Inside a prosthetic thumb, a drive hangs under a 3 mm nylon wall by two M1.6 screws, 10.6 mm apart, and a push on the back of the open thumb forces it away from the wall with 470 N. This part lies under the screw heads, which are 3 mm across, and has to keep the pressure on the nylon below 10 MPa. A piston 6.3 mm square, its corners turned to 7.8 mm across, slides through between the screws, equally far from both, the palm side of it must stay open for a moving strut, and the thumb is 17.3 mm wide beside the piston and narrower toward the palm; 200 are wanted a year.

Two bare M1.6 heads cover about 9 mm² of nylon between them, so 470 N would sink them in. At 10 MPa the load needs at least 47 mm².

The plate is a U round the piston, 14 mm wide and 8.8 mm deep, with 62 mm² on the nylon: 7.6 MPa on average. With the screws in line with the piston's axis, the heads would press 1.6 mm nearer the palm than the middle of that area, and the pressure would climb to about 16 MPa at the palm ends of the arms, 6 MPa over the limit. So both screws sit 1.5 mm behind that axis, away from the palm. The pull is then 1.5 mm off the screws and tilts the drive, whose back edge, 8 mm behind the piston's axis, would pry on the wall and bring the plate to 9.4 MPa or more. So a strip, nominally 0.3 mm thick and picked to fit, fills the 0.35 mm gap between the drive's far end and the thumb's back, 36 mm below the wall, where about 20 N keeps the drive straight; the pressure is then even, at 7.6 MPa. The designer of the thumb's shell is asked for that strip, and for the wall's two screw holes 1.5 mm behind the piston's axis. The drive's designer is asked for a thumb housing of its own with its two threads in the same place, since the finger drives hang by holes in line with the axis. The plate fits only with both. It leaves about 1.6 mm a side to the thumb's outside beside the piston, and 1.1 mm at its palm corners. The slot is 7 mm wide, 0.35 mm clear of the piston on each side, and open toward the strut. A strip of 2 mm behind the piston joins the two arms, so it goes in as one piece and cannot turn.

It is laser cut from 1.5 mm stainless 304, stiff enough to pass the load on from the heads and safe from rust inside the thumb. The holes are 1.8 mm, and only 0.8 mm of metal lies outside them, which is enough because the load presses the plate flat.

The part in CadQuery (millimetres):

```python
"""Clamp plate. A push of 40 N on the back of the open thumb pulls the drive with 470 N; the plate spreads that over 62 mm2 of the nylon bulkhead, evenly, at 8 MPa, since the screws lie over the middle of that area."""

import cadquery as cq

DRIVE_SCREW_X = 5.3
CLAMP_SCREW_Y = -1.5  # from the piston's axis, away from the palm: the middle of the plate's bearing area
NUT_WAY = 7
CLAMP_T, CLAMP_R, CLAMP_ENDS, CLAMP_BACK = 1.5, 1.7, (-2.3, 1.6), -5.5  # the plate under the drive's screws, from the piston's axis
CLEAR = {1.6: 1.8, 2: 2.2, 2.5: 2.7, 3: 3.2}

CLAMP_HOLES = [(side * DRIVE_SCREW_X, CLAMP_SCREW_Y) for side in (1, -1)]


def clamp_plan():
    right = [(NUT_WAY / 2 - 0.5, CLAMP_BACK + CLAMP_R), *((DRIVE_SCREW_X, y) for y in CLAMP_ENDS)]
    corners = [*right, *((-x, y) for x, y in reversed(right))]
    return cq.Workplane("XY").polyline(corners).close().offset2D(CLAMP_R, "arc")


def nut_way():
    """Passes the nut's piston, and is open toward the strut."""
    return (
        cq.Workplane("XY")
        .box(NUT_WAY, 1.5 * NUT_WAY, CLAMP_T, centered=(True, False, False))
        .edges("|Z")
        .fillet(1.2)
        .translate((0, -NUT_WAY / 2, 0))
    )


plate = (
    clamp_plan()
    .extrude(CLAMP_T)
    .cut(nut_way())
    .faces(">Z")
    .workplane(origin=(0, 0, CLAMP_T))
    .pushPoints(CLAMP_HOLES)
    .hole(CLEAR[1.6])
)

result = plate
```
